Two forearm rods of a picking robot pivot on balls 110 mm apart, and this bar holds both balls. Measure from its middle, on the line through the balls. Each ball has an M8 shank 14 mm long and a 16 mm collar, whose seat is 22 mm inward of the ball's centre. The bar lies in a 90° vee whose flanks are 11 mm from that line and whose floor is 11.5 mm from it; the shorter of the two kinds of seat grips the middle 27 mm. The seat offers an M8 thread, 16 deep, at the middle, and a 4 mm dowel that stands 4 mm out of the floor, 10 mm along the bar. A rod pulls or pushes with up to 1.4 kN, alternating with each stroke, and the pair can twist the bar with 60 N m. The yearly need is 240.

The bar sees alternating bending, which in its middle is too much for 7075, so it is 42CrMo4, quenched and tempered to at least 1,000 MPa, turned from round stock, milled and blackened.

The ball seats fix its length: 110 − 2 × 22 = 66 mm. At 24 mm diameter it takes an M8 thread in each end and an M8 screw across the middle. Where it leaves the shorter seat, bending is 1.4 kN × 42 mm = 59 N m over about 1,200 mm³, or 50 MPa.

The middle is weaker. The screw is tightened to 20 kN, so the bar stays in the vee when both rods pull away from it with 2.8 kN. The vee then presses less, on average 7 mm from the middle, and up to 1.4 kN × (55 − 7) mm = 67 N m still bends the bar in the middle. A counterbore 11 mm deep, which would sink the screw's head, would leave about 340 mm³ there. That would be about 200 MPa, alternating, and the edge of the screw's hole can double it to about 400 MPa. The counterbore is therefore only 2.5 mm deep and leaves about 465 mm³, which makes 145 MPa, or 290 MPa at the hole's edge. 7075-T6 endures about 160 MPa even without a notch and could crack there; 42CrMo4 endures about 450 MPa. The steel bar weighs about 195 g, 125 g more than one of 7075, and three of them ride on the platform, which costs the robot a little acceleration. The screw's steady pull adds to the stress, so a steel bar must first pass a fatigue test in its vee, with 1.4 kN on each ball.

Two flats at 90° to each other lie on the vee's flanks, so the 60 N m is carried on faces instead of on two lines. A third flat between them clears the vee's floor by 0.5 mm. The screw's counterbore is just deep enough for a full flat under the 8 mm head, which stands out 5.5 mm and clears the rods by about 15 mm at their full side swing. The assembly's designer is asked for an M8 × 35 screw, which goes 14 mm into the seat's thread; one 25 mm long would hold by only 4 mm.

The dowel enters a slot, 4.02 wide and 5.02 long across the bar. It fixes the bar lengthwise and leaves the sideways position to the vee.

The model, in CadQuery:

```python
"""Ball bar, of 42CrMo4, quenched and tempered. One bar serves elbows and platform, so that both ends of a rod pair are equally wide."""

import cadquery as cq

ROD_GAP = 110  # between the rods of a pair
LEAD = 0.5  # lead-in chamfers
SLIP = 0.02
DOWEL_SLOT = 1  # the dowel's slot is so much longer than wide
PITCH = {3: 0.5, 4: 0.7, 5: 0.8, 6: 1, 8: 1.25, 12: 1.75}
CLEAR = {3: 3.4, 4: 4.5, 5: 5.5, 6: 6.6, 8: 9, 12: 13.5}
SINK = {5: 10, 6: 11, 8: 14}
BAR_D, BAR_FLAT, BAR_SINK, BAR_TAP = 24, 11, 2.5, 16  # the counterbore only gives the screw's head a flat: a deeper one would weaken the middle
BAR_DOWEL = 4
BAR_DOWEL_Y = 10
BAR_DOWEL_DEEP = 5
STUD_SEAT = 22
BAR_L = ROD_GAP - 2 * STUD_SEAT


def core_d(d):
    return round(d - PITCH[d] + 0.01, 1)


def core_deep(d, deep):
    return deep + 3 * PITCH[d]


def tapped(body, face, d, deep):
    for dia, depth in ((d, deep), (core_d(d), core_deep(d, deep))):
        body = body.faces(face).workplane(origin=(0, 0, 0)).hole(dia, depth)
    return body


BAR_SLOT = cq.Workplane("YZ", origin=(BAR_FLAT, 0, BAR_DOWEL_Y))  # across the bar, so that the dowel doesn't fight the vee

bar = cq.Workplane("XY").cylinder(BAR_L, BAR_D / 2).edges("%CIRCLE").chamfer(2)
for turn in (-45, 0, 45):
    bar = bar.cut(
        cq.Workplane("XY")
        .box(BAR_D, 2 * BAR_D, 2 * BAR_L, centered=(False, True, True))
        .translate((BAR_FLAT, 0, 0))
        .rotate((0, 0, 0), (0, 0, 1), turn)
    )

for end in (">Z", "<Z"):
    bar = tapped(bar, end, 8, BAR_TAP)

bar = bar.copyWorkplane(cq.Workplane("ZY", origin=(-BAR_D / 2, 0, 0))).cboreHole(CLEAR[8], SINK[8], BAR_SINK)

bar = bar.copyWorkplane(BAR_SLOT).hole(BAR_DOWEL - 0.2, BAR_DOWEL_DEEP + 1)
bar = (
    bar.copyWorkplane(BAR_SLOT)
    .slot2D(BAR_DOWEL + SLIP + DOWEL_SLOT, BAR_DOWEL + SLIP)
    .cutBlind(-BAR_DOWEL_DEEP)
)

# The slot's lead-in
mouth = cq.selectors.BoxSelector(
    (BAR_FLAT - 0.1, -BAR_DOWEL, BAR_DOWEL_Y - BAR_DOWEL),
    (BAR_FLAT + 0.1, BAR_DOWEL, BAR_DOWEL_Y + BAR_DOWEL),
)
result = bar.edges(mouth).chamfer(LEAD)
```
